Each side of a walking toy has a link that carries the crank's motion to the rear leg, which makes 200,000 links a year. From the crank pin's centre, the leg's pin lies at 89.4 mm and, on the left side, the stub of a tail rod at 44.7 mm; all three are 5 mm plastic pins. The link moves between the crank's face and the leg's face, which stand 1.8 mm apart, and when a child holds the legs the clutch lets 90 mN m act on the 4 mm crank throw, pushing or pulling with 22.5 N when crank and link stand square, and with more near dead centre, indoors and dry.

The 1.8 mm gap decides the material. With 0.3 mm of play on each face, 1.2 mm is left, and a slender strut must not buckle in it. In steel, 5.5 mm wide, it buckles at about 200 N, nine times the 22.5 N, which leaves a reserve for the rise near dead centre. The same strip in damp nylon would give way near 1.5 N.

DC01 strip is pierced and blanked in one compound die, which keeps the hole spacing constant. The links are then tumbled, because a burr would cut the plastic pins, and zinc plated.

The three eyes are 9 mm across with 5.3 mm holes. That leaves 2 x 1.85 x 1.2 mm of steel beside each hole, or 5 MPa at 22.5 N. All links get the middle eye, so one part serves both sides. R3 fillets lead from strip to eyes.

CAD program (build123d, mm):

```python
"""Side link. Eyes for crank and hip, and one between them for the tail rod.
The origin is the middle eye's centre; the crank's eye lies at X = -44.7, the hip's at X = 44.7."""

import math
from build123d import *

PLAY = 0.3
CRANK_AT = (0, 63)
LEG_ARM = 19
AXLE_AT = (88, 60)
CRANK_PIN_D = 5
LINK, LINK_WIDE, LINK_EYE_D = 1.2, 5.5, 9


def polar(at, r, angle):
    return at[0] + r * math.cos(math.radians(angle)), at[1] + r * math.sin(math.radians(angle))


LINK_LONG = round(math.dist(CRANK_AT, polar(AXLE_AT, LEG_ARM, 90)), 1)

with BuildPart() as link:
    with BuildSketch() as flat:
        Rectangle(LINK_LONG, LINK_WIDE)
        with GridLocations(LINK_LONG / 2, 0, 3, 1):
            Circle(LINK_EYE_D / 2)
        fillet([v for v in flat.vertices() if abs(abs(v.Y) - LINK_WIDE / 2) < 0.01], 3)
        with GridLocations(LINK_LONG / 2, 0, 3, 1):
            Circle((CRANK_PIN_D + PLAY) / 2, mode=Mode.SUBTRACT)
    extrude(amount=LINK)

result = link.part
```
